- This board closes the end of a plank tabletop and keeps the planks flat. Two per table, 240 a year.
- Datum: middle of the joint line, underside; x along the joint.
- Five planks, 150 wide and 45 thick, centred on x = 0, ±150 and ±300. At mid-thickness they share a tongue 15 thick and 15 long. Each also has a tenon of the same thickness, 60 wide and reaching 40 from the joint, with 7 mm radii where it leaves the tongue.
- 10 mm pegs hold each tenon, 20 mm from the joint. The middle one is fast; the others have slots.
- The planks' edges move up to 5 mm either way along x with the seasons.
- Load: a person sitting on the outer edge, 1,000 N.
- People sit and lean here. Nothing should show on the upper face.

To hold the planks flat, this board's grain must run across theirs. Oak hardly changes length, so the board stays 750 mm long while the planks swell and shrink beside it.

The 15.2 mm groove takes a third of the 45 mm thickness and leaves lips of 14.9 mm. Five mortises, 41 mm deep, are 84 mm wide between their rounded ends. That gives each tenon, with its root radii, 5 mm of movement either way. At 100 mm wide, the board keeps 59 mm of solid wood behind them.

The lips bend across the grain when someone sits on the edge. That is the weak direction of oak, so the load still has to be tested.

Peg holes are drilled 40 mm deep from below and leave 5 mm of wood over them. The outer edge is rounded 10 mm above and below, and the corners 8 mm in plan, for people leaning there. The board is sawn and then routed.

CAD program (FreeCAD, mm):

```python
"""Breadboard end. Along x, underside at z = 0, grooved edge at y = 0."""

import FreeCAD as App
import Part
from FreeCAD import Vector

TOP_W = 750
TOP_T = 45
TOP_EDGE_R, TOP_END_R, TOP_CORNER_R = 5, 10, 8
BREADBOARD_W, TONGUE = 100, 15
PLANK_W = TOP_W / 5
PLANK_XS = [n * PLANK_W for n in range(-2, 3)]
MOVEMENT = 5  # each edge of the top may swell or shrink so far
PLANK_TENON_W, PLANK_TENON_R = 60, 7
PLANK_MORTISE_W = PLANK_TENON_W + 2 * (PLANK_TENON_R + MOVEMENT)
FIT, GLUE_ROOM, MORTISE_R = 0.2, 1, 5
TENON_T, TENON_L = 10, 40
PEG_D = 10
PEG_INSET = 20
PEG_L = 40

X, Y, Z = Vector(1, 0, 0), Vector(0, 1, 0), Vector(0, 0, 1)


def edges_along(shape, axis):
    """Straight edges parallel to the axis."""
    return [
        e for e in shape.Edges
        if isinstance(e.Curve, Part.Line) and abs(e.Curve.Direction.dot(axis)) > 0.9999
    ]


def mortise(width, depth=TENON_L + GLUE_ROOM, thickness=TENON_T):
    """Routed along +y for a tenon that is thick along z and wide along x; the round ends take the spare glue."""
    w, t = width + 2 * MORTISE_R, thickness + FIT
    box = Part.makeBox(w, depth, t, Vector(-w / 2, 0, -t / 2))
    return box.makeFillet(MORTISE_R, edges_along(box, Y))


board = Part.makeBox(TOP_W, BREADBOARD_W, TOP_T, Vector(-TOP_W / 2, 0, 0))
corners = [e for e in edges_along(board, Z) if e.CenterOfMass.y > BREADBOARD_W / 2]
board = board.makeFillet(TOP_CORNER_R, corners)
# the fillet runs on around the rounded corners
board = board.makeFillet(TOP_EDGE_R, edges_along(board, Y))

rounded = Part.makeBox(2 * TOP_W, 2 * BREADBOARD_W, TOP_T, Vector(-TOP_W, -BREADBOARD_W, 0))
rounded = rounded.makeFillet(TOP_END_R, edges_along(rounded, X))
board = board.common(rounded)

groove = Part.makeBox(
    TOP_W, 2 * (TONGUE + FIT), TONGUE + FIT,
    Vector(-TOP_W / 2, -(TONGUE + FIT), (TOP_T - TONGUE - FIT) / 2),
)
board = board.cut(groove)
for x in PLANK_XS:
    board = board.cut(mortise(PLANK_MORTISE_W, thickness=TONGUE).translated(Vector(x, 0, TOP_T / 2)))

# pegged from below
for x in PLANK_XS:
    board = board.cut(Part.makeCylinder(PEG_D / 2, PEG_L, Vector(x, PEG_INSET, 0)))

result = board.removeSplitter()
Part.show(result)
```
